- Seals and guides a valve's stem below its thrust ring, and stops the wedge's nut at full lift.
- Datum: the floor of a 32 mm pocket in the iron bonnet. Below it a coated bore, 26.5 mm across, goes down 6.75 mm into the water space.
- The thrust ring, 31.8 mm across, rests on the bush at 6 mm above the datum and presses down with up to 9 kN.
- The nut's flat top, 19 to 24 mm in diameter, must stop at 8.75 mm below the datum.
- Stem: 17.9 mm, turning.
- Water at 16 bar from below, 0 to 80 °C, must not reach the ring, past the stem or past the bonnet. O-rings of 2.5 mm cord are in stock.
- 3,000 a year.

A plain brass turning does all three jobs. Its head, 31.95 mm across and 6 mm high, lies on the pocket's floor and carries the ring. Its shank, 26.2 mm across, hangs in the coated bore with 0.15 mm a side and ends at the height where the nut must stop. There the nut squeezes it against the ring, so the stop's force stays between stem and nut and does not load the bonnet. 9 kN on the nut's rim is 53 MPa.

There are two leak paths, so two O-rings. Side by side in the shank, their grooves would leave 0.25 mm of wall. I therefore put the stem's groove up in the thick head and the outer one in the shank. The stem's ring is squeezed 14%, because it rubs; the outer one stands still and gets 24%.

The 18 mm bore, both grooves and the outside are turned in one chucking, so they run true.

The part in OpenSCAD (millimetres):

```openscad
// Neck bush. Its head lies in the pocket under the thrust ring; its lower end stops the nut when the valve is open.

$fn = 96;

BREAK = 0.5;
COAT = 0.25;  // epoxy on the bonnet, not drawn; it lines the bore round the shank, but the wall of the pocket round the head is masked
FLANGE_D = 165;
AXIS = FLANGE_D / 2;
RIM_Z = 91;
JOINT_GAP = 1;
NECK_H = 54.5;
NECK_BORE = 27;
POCKET_D = 32;
STEM_BORE = 18;
STROKE = 52;
LANDS = [0, 5.5, 11];
LAND_T = 3;
END_PLAY = 0.25;
COLLAR_H = LANDS[len(LANDS) - 1] + LAND_T;
SPIGOT_H = 7.5;
SPIGOT_D = POCKET_D - 0.05;
NECK_BUSH_D = NECK_BORE - 2 * COAT - 0.3;
NECK_HEAD = 6;
CORD_GROOVE = 3.3;
BORE_ROOT = 22.2;
NECK_ROOT = 22.7;
LOW_SEAL = 3;
OUTER_SEAL = -4;
POCKET_H = SPIGOT_H + END_PLAY + COLLAR_H + NECK_HEAD;
NUT_Z = 34;
NUT_H = 24;
BONNET_AT = AXIS + RIM_Z + JOINT_GAP;
BRACKET_AT = BONNET_AT + NECK_H;
NECK_BUSH_AT = BRACKET_AT - POCKET_H;
NECK_BUSH_L = NECK_BUSH_AT - (AXIS + NUT_Z + NUT_H + STROKE);

// A solid about z from points [radius, height].
module turned(points) {
    rotate_extrude() polygon(points);
}

// A groove's corners in a turned profile, from z on; a negative height runs downwards.
function notch(r, root, z, height) =
    [[r, z], [root, z], [root, z + height], [r, z + height]];

function ring_groove(r, root, z, height = CORD_GROOVE) =
    notch(r, root, z - height / 2, height);

bore = STEM_BORE / 2;
shank = NECK_BUSH_D / 2;
head = SPIGOT_D / 2;
end = -NECK_BUSH_L;

turned(concat(
    [[bore, end], [shank - BREAK, end], [shank, end + BREAK]],
    ring_groove(shank, NECK_ROOT / 2, OUTER_SEAL),
    [[shank, 0], [head - BREAK, 0], [head, BREAK],
     [head, NECK_HEAD - BREAK], [head - BREAK, NECK_HEAD],
     [bore + BREAK, NECK_HEAD], [bore, NECK_HEAD - BREAK]],
    ring_groove(bore, BORE_ROOT / 2, LOW_SEAL, -CORD_GROOVE)
));
```
